- Carries a robot's tool head from one side, and holds the shaft that drives the tool's turn.
- Datum: where the bending axis (y) crosses the tool line (x).
- Spindle of the bending axis: flat end at y = 70 mm, with a 37 mm pilot. It brings a peak of 110 Nm.
- Drive shaft: parallel to the tool line at y = 50 mm. Bearing 28 mm across at x 23 to 31; an adjusting bush, also 28 mm, at x 104 to 122.
- Two mitre gears, 29 mm across, meet at x 0, y 50.
- Tool head: plane joint at x = 122 mm; oil crosses it round the shaft.
- A torch cable, 36 mm thick, lies on the tool line.
- Weld spatter. 1,500 a year.

The part is an arm between two flat joints, with a shaft running through it. Every room inside it is a round bore that opens to a face, so the A356 sand casting needs no core, and milling from four sides does the rest.

Its body lies between y = 24 and 70 mm, which leaves 6 mm to the torch cable. A 37 mm bore from the spindle's side takes the pilot and makes room for the mitre gears. The drive shaft's bore is opened from both ends: the rear bearing and its gear enter from behind, where a 32 mm cap closes the hole, and the bush enters from the front.

Six M5 screws at 29 mm radius clamp the housing to the spindle. They hold 6 × 6.6 kN × 0.12 × 0.029 m = 138 Nm by friction, against the 110 Nm peak. A 4 mm dowel fixes the angle.

The model, in build123d:

```python
"""Tilt housing."""

import math
from functools import cache
from typing import NamedTuple
from build123d import *

STOCK = 3  # on cast faces that are machined
LEAD = 0.5  # lead-in chamfer of seats and shafts
SHIM = 1  # nominal: shims are picked in steps of 0.02 when the gears are set
THROW = 0.2  # of the eccentric bushes; they are drawn in the middle of their range
PUSH = 0.02  # play of keyed and pinned hubs, of the eccentric bushes, and of outer rings that slide home and are held by retaining compound
O_RING_CORD, O_RING_GROOVE = 2, (1.6, 2.7)  # squeezed by a fifth
CORD_GROOVE = (1.5, 3)  # milled; the cord is squeezed by a quarter
RING_LEAD = (1, 30)
SYNC = 3  # width of the two notches that stand in line at the zero of each axis
PITCH = {3: 0.5, 4: 0.7, 5: 0.8, 6: 1, 8: 1.25, 10: 1.5, 12: 1.75, 16: 2}
CLEARANCE = {3: 3.4, 4: 4.5, 5: 5.5, 6: 6.6, 8: 9, 10: 11, 12: 13.5, 16: 18.5}
COUNTERBORE = {3: 6.5, 4: 8, 5: 10, 6: 11, 8: 15, 10: 18, 12: 20, 16: 34}
DRILL_POINT = 140
REACH = 155  # a seat or a flat is clear this far above its level
CENTRE = (0, 0)


def ring(radius, count, first=0, about=CENTRE, step=None):
    """Spots on a circle."""
    angles = [math.radians(first + k * (step or 360 / count)) for k in range(count)]
    return tuple((about[0] + radius * math.cos(a), about[1] + radius * math.sin(a)) for a in angles)


def polar(radius, angle, about=CENTRE):
    return ring(radius, 1, angle, about)[0]


def grid(us, vs):
    return tuple((u, v) for u in us for v in vs)


def sign(side):
    return 1 if side[0] == "+" else -1


def opposite(side):
    return "+-"[side[0] == "+"] + side[1]


def point(axis, spot, level):
    u, v = spot
    return {"X": (level, u, v), "Y": (u, level, v), "Z": (u, v, level)}[axis[-1]]


def plane(axis, level):
    return {"X": Plane.YZ.offset(level), "Y": Plane.XZ.offset(-level), "Z": Plane.XY.offset(level)}[axis[-1]]


def facing(side, spot, level):
    """The place of a part whose own z points to that side."""
    return Plane(point(side, spot, level), x_dir=point(side, (1, 0), 0), z_dir=point(side, CENTRE, sign(side))).location


class Seat(NamedTuple):
    """Round faces, bores and counterbores, cut down to a level. mouth: the level of a fit's lead-in; steep: an O-ring goes in."""
    side: str
    spots: tuple
    d: float
    level: float
    mouth: float = None
    steep: bool = False

    @property
    def lead(self):
        """Width and depth of the lead-in."""
        return (RING_LEAD[0], RING_LEAD[0] / math.tan(math.radians(RING_LEAD[1]))) if self.steep else (LEAD, LEAD)


class Mouth(Seat):
    """Only the lead-in of a bore that is cut from its other end."""


class BackFace(Seat):
    """A round face that looks away from the spindle, cut through the bore in its middle."""


class Flat(NamedTuple):
    """A milled face or opening: u0, u1, v0, v1 with round corners."""
    side: str
    box: tuple
    level: float
    r: float = 12


class Groove(Flat):
    """A groove, as for a sealing cord: box and r are its middle line, level its floor."""


class Slot(NamedTuple):
    """A keyway or notch between two spots, milled from a level with a cutter of its width."""
    side: str
    spots: tuple
    level: float
    d: float
    depth: float


class Holes(NamedTuple):
    """Drilled from a level; with a pitch they are tapped to their depth."""
    side: str
    spots: tuple
    level: float
    d: float
    depth: float
    pitch: float = 0
    reamed: bool = False
    tip: float = DRILL_POINT


class Screws(NamedTuple):
    """A pattern of socket cap screws whose heads bear at a level, and the holes that it needs."""
    side: str
    spots: tuple
    level: float
    d: int
    length: int

    def places(self):
        return [facing(self.side, spot, self.level) for spot in self.spots]

    def tapped(self, face):
        return Holes(self.side, self.spots, face, self.d, self.length - abs(face - self.level) + 2 * PITCH[self.d], PITCH[self.d])

    def clear(self, far):
        return Holes(self.side, self.spots, self.level, CLEARANCE[self.d], abs(far - self.level) + 1)

    def clear_from(self, far):
        return self.clear(far)._replace(side=opposite(self.side), level=far)

    def sunk(self, d=None):
        return Seat(self.side, self.spots, d or COUNTERBORE[self.d], self.level)

    def about(self, centre):
        return self._replace(spots=tuple((u + centre[0], v + centre[1]) for u, v in self.spots))


def dowel_holes(side, spots, level, d=6):
    """For half of a 6 x 20, 5 x 16 or 4 x 12 dowel."""
    return Holes(side, spots, level, d, 2 * d - 1, reamed=True)


class Gear(NamedTuple):
    module: float
    teeth: int
    start: float
    end: float
    backlash: float = 0.025  # off each tooth

    @property
    def r(self):
        return self.module * self.teeth / 2

    @property
    def tip(self):
        return self.r + self.module


def oblong(u0, u1, v0, v1, r):
    """An outline is a belt round circles (u, v, r), anticlockwise; a negative radius is a hollow."""
    return tuple(dict.fromkeys(((u0 + r, v0 + r, r), (u1 - r, v0 + r, r), (u1 - r, v1 - r, r), (u0 + r, v1 - r, r))))


TILT_FACE, TILT_INNER, HUB5_R = 70, 24, 48
SPINDLE_PILOT = (37, TILT_FACE - 4.5)
TILT_DOWEL = polar(29, 150)
TILT_SCREWS = Screws("-Y", ring(29, 3, 55, step=35) + ring(29, 3, 235, step=35), TILT_INNER + 7, 5, 45)
NECK_BEARINGS = (23, 116)
GEAR6, PINION6 = Gear(1, 80, 135, 147), Gear(1, 20, 134, 148)
NECK_AT = (GEAR6.r + PINION6.r, 0)
NECK_BUSH_AT, NECK_BUSH_D, NECK_BUSH_FLOOR = (NECK_AT[0], -THROW), 28, NECK_BEARINGS[1] - 12
NECK_SET_SCREWS = Screws("+Y", grid((NECK_BUSH_FLOOR + 6,), (-THROW - 12, -THROW + 12)), NECK_AT[0] + 16, 5, 16)
NECK_RING = 30  # the O-ring round the bush, where the oil crosses into the flange housing
HEAD_REAR = 122
HEAD_SCREWS = Screws("+X", grid((60,), (-23, 23)) + grid((51,), (-39, 39)), HEAD_REAR + 26, 6, 35)
HEAD_DOWELS = grid((40,), (-42, 42))  # a round dowel and a diamond pin


def tangents(circles):
    """The straight runs of a belt round circles."""
    runs = []
    for (u0, v0, r0), (u1, v1, r1) in zip(circles, circles[1:] + circles[:1]):
        normal = math.atan2(v1 - v0, u1 - u0) - math.acos((r0 - r1) / math.hypot(u1 - u0, v1 - v0))
        runs.append(((u0 + r0 * math.cos(normal), v0 + r0 * math.sin(normal)), (u1 + r1 * math.cos(normal), v1 + r1 * math.sin(normal)), normal))
    return runs


def belt(axis, level, circles, inset=0):
    circles = [(u, v, r - inset) for u, v, r in circles]
    with BuildSketch(plane(axis, level)) as outline:
        if len(circles) == 1:
            with Locations(circles[0][:2]):
                Circle(circles[0][2])
        else:
            runs = tangents(circles)
            with BuildLine():
                for (u, v, r), before, after in zip(circles, runs[-1:] + runs, runs):
                    sweep = (after[2] - before[2]) % math.tau - (math.tau if r < 0 else 0)
                    ThreePointArc(before[1], polar(r, math.degrees(before[2] + sweep / 2), (u, v)), after[0])
                    Line(after[0], after[1])
            make_face()
    return outline.sketch


def drafted(axis, circles, *levels, ends=(0, 0)):
    """A solid through (level, inset) or (level, inset, other outline), with its lower and upper rim rounded."""
    with BuildPart() as body:
        loft([belt(axis, level[0], level[2] if len(level) > 2 else circles, level[1]) for level in levels], ruled=True)
        for end, radius in zip((0, -1), ends):
            if radius:
                fillet(body.faces().sort_by(getattr(Axis, axis))[end].edges(), radius)
    return body.part


def boss(axis, spot, d, root, top, edge=2):
    """A round pad with 2 degrees of draft."""
    levels = sorted([(root, -0.035 * abs(top - root)), (top, 0)])
    return drafted(axis, ((*spot, d / 2),), *levels, ends=(0, edge) if top > root else (edge, 0))


def pad(axis, circles, root, top, edge=2):
    levels = sorted([(root, -0.026 * abs(top - root)), (top, 0)])
    return drafted(axis, circles, *levels, ends=(0, edge) if top > root else (edge, 0))


def polygon(on, corners):
    """A sketch through (u, v) or (u, v, corner radius)."""
    with BuildSketch(on) as outline:
        with BuildLine():
            Polyline(*[c[:2] for c in corners], close=True)
        make_face()
        for c in corners:
            if len(c) > 2:
                fillet(outline.vertices().sort_by_distance((*c[:2], 0))[0], c[2])
    return outline.sketch


def turned(axis, profile, spot=CENTRE, mode=Mode.ADD):
    """Revolves (radius, level) about an axis through a spot."""
    along, across = Vector(point(axis, CENTRE, 1)), Vector(point(axis, (1, 0), 0))
    on = Plane(point(axis, spot, 0), x_dir=across, z_dir=across.cross(along))
    revolve(polygon(on, profile), Axis(on.origin, along), mode=mode)


def sleeve(inner, outer, start, end):
    return ((inner / 2, start), (outer / 2, start), (outer / 2, end), (inner / 2, end))


def prism(axis, circles, start, end, mode=Mode.ADD):
    extrude(belt(axis, start, circles), abs(end - start), dir=point(axis, CENTRE, end - start), mode=mode)


def bored_profile(feature):
    """What a feature takes away round each of its spots: (radius, height above its level)."""
    r = feature.d / 2
    if isinstance(feature, Seat):
        if feature.mouth is None:
            return sleeve(0, feature.d, 0, REACH)
        mouth = abs(feature.mouth - feature.level)
        if isinstance(feature, Mouth):
            return ((0, 0), (r + feature.lead[0] * (1 - mouth / feature.lead[1]), 0), (r + feature.lead[0], mouth), (0, mouth))
        return ((0, 0), (r, 0), (r, mouth - feature.lead[1]), (r + feature.lead[0], mouth), (0, mouth))
    core = r - feature.pitch / 2
    depth = feature.depth + 2 * feature.pitch
    thread = ((core, -feature.depth), (r, -feature.depth)) if feature.pitch else ()
    return ((0, -depth - core / math.tan(math.radians(feature.tip / 2))), (core, -depth), *thread, (r, 1), (0, 1))


def cutters(feature):
    """The solids that a feature takes away."""
    if isinstance(feature, BackFace):
        return cutters(Seat(opposite(feature.side), *feature[1:]))
    with BuildPart() as cutter:
        if isinstance(feature, Groove):
            for inset, mode in ((-CORD_GROOVE[1] / 2, Mode.ADD), (CORD_GROOVE[1] / 2, Mode.SUBTRACT)):
                extrude(belt(feature.side, feature.level, oblong(*feature.box, feature.r), inset), CORD_GROOVE[0] + 1, dir=point(feature.side, CENTRE, sign(feature.side)), mode=mode)
        elif isinstance(feature, Flat):
            prism(feature.side, oblong(*feature.box, feature.r), feature.level, feature.level + sign(feature.side) * REACH)
        elif isinstance(feature, Slot):
            prism(feature.side, [(*spot, feature.d / 2) for spot in feature.spots], feature.level - sign(feature.side) * feature.depth, feature.level + sign(feature.side) * STOCK)
        else:
            turned("Z", bored_profile(feature))
    return [cutter.part] if isinstance(feature, (Flat, Slot)) else [facing(feature.side, spot, feature.level) * cutter.part for spot in feature.spots]


def machine(features):
    """Takes milled faces, seats and holes out of the piece that is being built: first the faces, then the holes."""
    for kinds in ((Flat, Seat), (Holes, Slot)):
        if tools := [tool for feature in features if isinstance(feature, kinds) for tool in cutters(feature)]:
            add(tools, mode=Mode.SUBTRACT)


@cache
def tilt_housing_blank():
    neck = ((0, 0, HUB5_R), (72, -52, -26), (HEAD_REAR - 8, -37, 8), (HEAD_REAR - 8, 37, 8), (72, 52, -26))
    with BuildPart() as blank:
        add(drafted("Y", neck, (TILT_INNER + 5, 0.6), (NECK_AT[0], 0), (TILT_FACE + STOCK, 0.6), ends=(5, 0)))
        add(drafted("Y", ((0, 0, HUB5_R - 3),), (TILT_INNER, 0.5), (TILT_INNER + 12, 0), ends=(4, 0)))
        add(drafted("Y", oblong(HEAD_REAR - 15, HEAD_REAR + STOCK + 1, -48, 48, 4), (TILT_INNER + 4, 0.5), (NECK_AT[0], 0), (TILT_FACE + 1, 0.5)))
        add(drafted("Y", oblong(66, 88, -35, 35, 3), (NECK_AT[0] - 4, 0.1), (NECK_AT[0], 0), (TILT_FACE + STOCK, 0.6)))  # lugs on the neck's waist
        add(boss("Y", CENTRE, 72, TILT_INNER - 1, TILT_INNER + 3, 0), mode=Mode.SUBTRACT)
        add(pad("Y", ((62, 0, 14), (86, 0, 14)), TILT_INNER + 4, TILT_INNER + 8), mode=Mode.SUBTRACT)  # hollow between the neck's two rims
    return blank.part


def tilt_housing_room():
    return ()


TILT_HOUSING_CUTS = [
    Flat("+Y", (-65, 140, -65, 65), TILT_FACE), TILT_SCREWS.clear_from(TILT_FACE), TILT_SCREWS.sunk(), dowel_holes("+Y", (TILT_DOWEL,), TILT_FACE, 4),
    Seat("+Y", (CENTRE,), SPINDLE_PILOT[0] + 6, TILT_FACE - O_RING_GROOVE[0]), Seat("+Y", (CENTRE,), SPINDLE_PILOT[0], NECK_AT[0] - 17, TILT_FACE - O_RING_GROOVE[0]),
    Slot("+Y", grid((0,), (HUB5_R + 3, HUB5_R - 2)), TILT_FACE, SYNC, 4),
    NECK_SET_SCREWS.tapped(TILT_FACE)._replace(depth=TILT_FACE - NECK_AT[0] + 5),
    Flat("+X", (10, 90, -65, 65), HEAD_REAR), Seat("+X", (NECK_BUSH_AT,), NECK_RING + 2 * O_RING_CORD, HEAD_REAR - O_RING_GROOVE[0]),
    Seat("+X", (NECK_BUSH_AT,), NECK_BUSH_D, NECK_BUSH_FLOOR - SHIM, HEAD_REAR - O_RING_GROOVE[0]), Holes("+X", (NECK_AT,), NECK_BUSH_FLOOR - SHIM, 23, NECK_BUSH_FLOOR - NECK_BEARINGS[0] - 6),
    HEAD_SCREWS.tapped(HEAD_REAR), dowel_holes("+X", HEAD_DOWELS, HEAD_REAR, 4),
    Seat("-X", (NECK_AT,), 36, -44), Seat("-X", (NECK_AT,), 32, -37, -44), Seat("-X", (NECK_AT,), 31, NECK_BEARINGS[0] - 2), Seat("-X", (NECK_AT,), 28 + PUSH, NECK_BEARINGS[0] + 8 + SHIM, NECK_BEARINGS[0] - 2)]
blank = tilt_housing_blank()
room = tilt_housing_room()
cuts = TILT_HOUSING_CUTS

with BuildPart() as piece:
    add(blank)
    for core in room:
        add(core, mode=Mode.SUBTRACT)
    machine(cuts)

result = piece.part
```
